- Drives the first wheel of a slow star projector in a toy, quietly, at about 3,800 rpm.
- Datum: the motor's front face, on its shaft.
- Motor: knurled shaft 1.5 across, reaching 9.0; round its root a boss 4 across and 1.6 high. Torque 0.2 mN m running, 1.1 stalled.
- Wheel: 40 straight teeth, module 0.5, 20 degrees, 2.6 wide, shifted in by 0.4 module. Its axis is square to the shaft, at 11.7 from the datum and 12.1 to the side. One turn of the shaft must move it by one tooth.
- Far bearing: a 2.15 bore in a wall from 15.6 to 16.8.
- Greased, indoors, inside a closed case.
- 100,000 a year.

One tooth per turn means a single thread with a lead of π x 0.5 = 1.57. The wheel's pitch line, drawn in by its shift, leaves 2.3 for the worm's pitch radius. Acetal runs quietly in grease, and a moulded thread needs no cutting.

The mesh lies 2.7 beyond the shaft's end. So the worm carries on past its thread as a 2.0 journal, 2.6 long, which runs in the far wall; without it the thread would push away from the wheel.

The hub starts 0.1 clear of the motor's boss. Its bore is 1.47 across and 7.5 deep, and takes 7.3 of the knurled shaft. The thread is 5.5 across and 7.2 long, centred on the wheel. Its groove is 0.09 wider to each side for play. Even without friction, a stalled motor pushes along the axis with only 2π x 1.1 / 1.57 = 4.4 N.

The mould parts along the axis, and a slide forms the bore.

CAD program (build123d, mm):

```python
"""Worm."""

from functools import cache
from math import atan2, copysign, cos, pi, radians, tan
from build123d import *

PIN_D = 2.0
MODULE = 0.5
WORM_D = 4.6
WORM_MESH_X = 15.3
STAR_MOTOR_X = 3.6
STAR_SHAFT_D = 1.5
CUT = Mode.SUBTRACT


def spot(axis, u, v, w):
    return Vector(*{"x": (w, u, v), "y": (u, w, v), "z": (u, v, w)}[axis])


def outline(place, corners, grow=0.0):
    """A closed wire through corners (u, v, radius), set out by grow; place turns u, v into a point."""
    points = [Vector(c[0], c[1]) for c in corners]
    way = copysign(1, sum(a.cross(b).Z for a, b in zip(points, points[1:] + points[:1])))
    runs = []
    for k, (point, corner) in enumerate(zip(points, corners)):
        before, after = (point - points[k - 1]).normalized(), (points[(k + 1) % len(points)] - point).normalized()
        turn = atan2(before.cross(after).Z, before.dot(after))
        point += (before + after).normalized().cross(Vector(0, 0, way)) * (grow / cos(turn / 2))
        r = max(corner[2] + grow * way * copysign(1, turn), 0.1) if len(corner) > 2 and corner[2] else 0
        reach = r * tan(abs(turn) / 2)
        runs.append([place(p.X, p.Y) for p in (point - before * reach, point + (after - before).normalized() * (r / cos(turn / 2) - r), point + after * reach)])
    edges = []
    for (start, middle, end), following in zip(runs, runs[1:] + runs[:1]):
        edges += [Edge.make_three_point_arc(start, middle, end)] if (end - start).length > 1e-6 else []
        edges += [Edge.make_line(end, following[0])] if (following[0] - end).length > 1e-6 else []
    return Wire(edges)


def rod(axis, at, d, a, b, draft=0.0):
    """A round boss or hole, d across at a; it widens toward b by the draft."""
    plane = Plane(spot(axis, at[0], at[1], a), z_dir=spot(axis, 0, 0, b - a))
    if not draft:
        return Solid.make_cylinder(d / 2, abs(b - a), plane)
    return Solid.make_cone(d / 2, d / 2 + abs(b - a) * tan(radians(draft)), abs(b - a), plane)


def spun(axis, at, corners):
    """A profile of (radius, height, corner radius) revolved about an axis."""
    face = Face(outline(lambda r, w: spot(axis, at[0], at[1] + r, w), corners))
    return Solid.revolve(face, 360, Axis(spot(axis, at[0], at[1], 0), spot(axis, 0, 0, 1)))


def bore(axis, at, d, a, b):
    """The bore for a pin or shaft, with its lead-in at a."""
    return spun(axis, at, [(0, a), (d / 2 + 0.3, a), (d / 2, a + copysign(0.4, b - a)), (d / 2, b), (0, b)])


WORM_LEAD, WORM_X = pi * MODULE, (STAR_MOTOR_X + 1.7, WORM_MESH_X - 3.6, WORM_MESH_X + 3.6, WORM_MESH_X + 6.2)  # hub, thread, journal, end


def worm_bore():
    return bore("z", (0, 0), STAR_SHAFT_D - 0.03, 0, 7.5)


@cache
def make_worm():
    """About z, from its hub's end; one start, right-handed."""
    hub, thread, journal, end = (x - WORM_X[0] for x in WORM_X)
    r, flank = WORM_D / 2, tan(radians(20))
    gap = lambda at: WORM_LEAD / 4 + 0.09 + (at - r) * flank
    root, first = r - 1.2 * MODULE, WORM_MESH_X - WORM_X[0] - 3 * WORM_LEAD
    groove = Face(Wire.make_polygon([(at, 0, first + way * gap(at)) for at, way in ((root, -1), (r + 0.6, -1), (r + 0.6, 1), (root, 1))]))
    turn = Solid.sweep(groove, Wire([Edge.make_helix(WORM_LEAD, WORM_LEAD, r, (0, 0, first))]), is_frenet=True)
    with BuildPart() as worm:
        add(rod("z", (0, 0), WORM_D + 1.8 * MODULE, thread, journal).rotate(Axis.Z, 90))
        for k in range(6):
            add(turn.moved(Pos(0, 0, k * WORM_LEAD)), mode=CUT)
        add([rod("z", (0, 0), 2 * root - 0.1, hub, thread), rod("z", (0, 0), 4.2, hub, thread - 1), rod("z", (0, 0), PIN_D, journal, end)])
        add(worm_bore(), mode=CUT)
    return worm.part


result = make_worm()
```
